In a double-side lapping machine five of these parts lie loose on the lower pad and push one wafer each, 150 mm across and 0.675 mm thick, round between a 70-tooth sun gear and a 240-tooth ring gear. The customer's standard fixes 85 teeth of 12 diametral pitch and 20 degrees on a root diameter of 175.3 mm; the part's centre orbits at radius 164 mm, and the wafer must pass both edges of the pads, which run from radius 86.4 to 242.7 mm, without the upper pad touching the part. At the top force of 1,223 N, with friction of 0.5 on both faces, each gear pushes with 2 × 0.5 × 1,223 / 5 / 2 = 122 N, in alumina or ceria slurry of pH 7 to 11; a first set with each machine makes 125 a year.

Only the wafer may be lapped, so the carrier is 0.5 mm thick and stays 0.175 mm below the wafer's upper face.

The pocket sits 6 mm off centre. A centred wafer would sweep radius 89 to 239 mm and leave a raised rim at both edges of the pads; with the offset it sweeps 83 to 245 mm. The pocket measures 150.8 mm, so a wafer drops in freely. The narrowest web, from pocket to tooth root, is 87.65 − 81.4 = 6.2 mm.

Such thin teeth need a strong sheet. A tooth is 4.55 mm thick at its root, and 122 N on the pitch circle acts 2.3 mm above it: 122 × 2.3 / (0.5 × 4.55² / 6) = 163 MPa. Glass-epoxy G10 bears roughly 300 MPa, which common unfilled plastics do not approach, and it puts no metal against the wafer's edge.

The pocket and then the teeth are milled from ground laminate, so a worn carrier is replaced without tooling. A 1 mm carbide cutter passes the gaps between the teeth, which are 1.9 mm wide at the root; a laser would char the epoxy and leave beads of glass on the edge that pushes the wafer. The teeth are thinned by 0.15 mm for backlash.

The model, in build123d:

```python
"""Carrier."""

import math
from build123d import *

MODULE, PRESSURE_ANGLE, BACKLASH = 25.4 / 12, 20, 0.15  # 12 diametral pitch
CARRIER_TEETH = 85
CARRIER_ROOT = 175.3
CARRIER_T = 0.5
POCKET_D = 150.8
POCKET_OFFSET = 6  # the wafer loops over both edges of the pads, and wears them flat


def level(z):
    return Pos(0, 0, z)


def raised(frames, z):
    return [frame * level(z) for frame in frames]


POCKET = Pos(0, POCKET_OFFSET, 0)
LOW = (Align.CENTER, Align.CENTER, Align.MIN)
CUT = Mode.SUBTRACT


def disc(d, start, end, mode=Mode.ADD, at=(Location(),)):
    with Locations(*raised(at, start)):
        Cylinder(d / 2, end - start, align=LOW, mode=mode)


def bore(d, start, end, at=(Location(),)):
    disc(d, start, end, CUT, at)


def gear(teeth, root_d, tip_d, thinned):
    """The face of an involute wheel with a tooth on +x."""
    pitch_r = MODULE * teeth / 2
    base_r = pitch_r * math.cos(math.radians(PRESSURE_ANGLE))

    def involute(r):
        return math.tan(math.acos(base_r / r)) - math.acos(base_r / r)

    def flank(tooth, side):
        for r in (root_d / 2, (root_d + tip_d) / 4, tip_d / 2)[::-side]:
            half = (math.pi * MODULE / 2 - thinned) / (2 * pitch_r) + involute(pitch_r) - involute(r)
            angle = 2 * math.pi * tooth / teeth + side * half
            yield r * math.cos(angle), r * math.sin(angle)

    edges = []
    for tooth in range(teeth):
        rise, fall, following = list(flank(tooth, -1)), list(flank(tooth, 1)), next(flank(tooth + 1, -1))
        edges += [Edge.make_three_point_arc(*rise), Edge.make_line(rise[2], fall[0]), Edge.make_three_point_arc(*fall), Edge.make_line(fall[2], following)]
    return Face(Wire(edges))


with BuildPart() as carrier:
    extrude(gear(CARRIER_TEETH, CARRIER_ROOT, MODULE * (CARRIER_TEETH + 2), BACKLASH), CARRIER_T)
    bore(POCKET_D, 0, CARRIER_T, [POCKET])

result = carrier.part
```
